Design the barrel of a short air cylinder, in which a piston's O-ring slides 6.35 mm back and forth for some five million strokes. The ring needs a 38.1 mm bore. Measured from one end of the barrel, the ring's groove sweeps from 3.4 to 13.3 mm. Each end stands in a ring groove of an aluminium cap, 37.25 mm inside and 40.45 mm outside, with an inner wall 2 mm high; the two groove floors are 16.7 mm apart. A 37 × 1.2 mm O-ring lies round the inner wall of each groove and has to seal against the barrel. Screws squeeze the caps together with 6.6 kN, all of it through the barrel's ends. Air inside reaches 13.8 bar, dry and lightly greased, while the outside sees damp and coolant mist. Yearly need: 1,500.

Stainless 304 resists the coolant bare and gives the sliding ring a hard surface. The piece is turned from tube, faced to 16.7 mm and honed straight through.

The outside is 40.4 mm, a slip fit in the grooves. That leaves a 1.15 mm wall with a mid-length hoop stress of 1.38 × 38.1 / 2.3 = 23 MPa.

The end O-rings need more room than the plain bore gives, so each mouth opens in a 20° cone 1.9 mm long. The cone presses the ring inward and down onto the groove's floor, and it ends 1.5 mm short of the piston ring's sweep. It also leads the piston's ring in at assembly.

The cones thin the ends, which still carry the clamp load. I keep the outer edge break to 0.1 mm, so a land 0.36 mm wide remains: 45 mm², or 147 MPa under 6.6 kN, below the roughly 205 MPa yield of 304.

The part in build123d (millimetres):

```python
"""Tube."""

from math import radians, tan
from build123d import *

INCH = 25.4
seal_lead = 20  # degrees from the axis, the cone in each mouth
bore = 1.5 * INCH
stroke = 0.25 * INCH
piston_t = 0.25 * INCH
tube_od = 40.4
seat_depth = 2
tube_cone = 1.9
tube_length = piston_t + stroke + 2 * seat_depth
tube_break = 0.1  # leaves a land to bear the screws' load


def lead_rise(length, angle=seal_lead):
    return length * tan(radians(angle))


def half_section(points):
    """A closed outline of (radius, z) points, to be revolved about Z."""
    with BuildSketch(Plane.XZ) as section:
        with BuildLine():
            Polyline(*points, close=True)
        make_face()
    return section.sketch


inside, outside, mouth = bore / 2, tube_od / 2, bore / 2 + lead_rise(tube_cone)
wall = half_section([
    (mouth, 0), (outside - tube_break, 0), (outside, tube_break), (outside, tube_length - tube_break),
    (outside - tube_break, tube_length), (mouth, tube_length),
    (inside, tube_length - tube_cone), (inside, tube_cone)])
with BuildPart() as tube:
    revolve(wall, Axis.Z)

result = tube.part
```
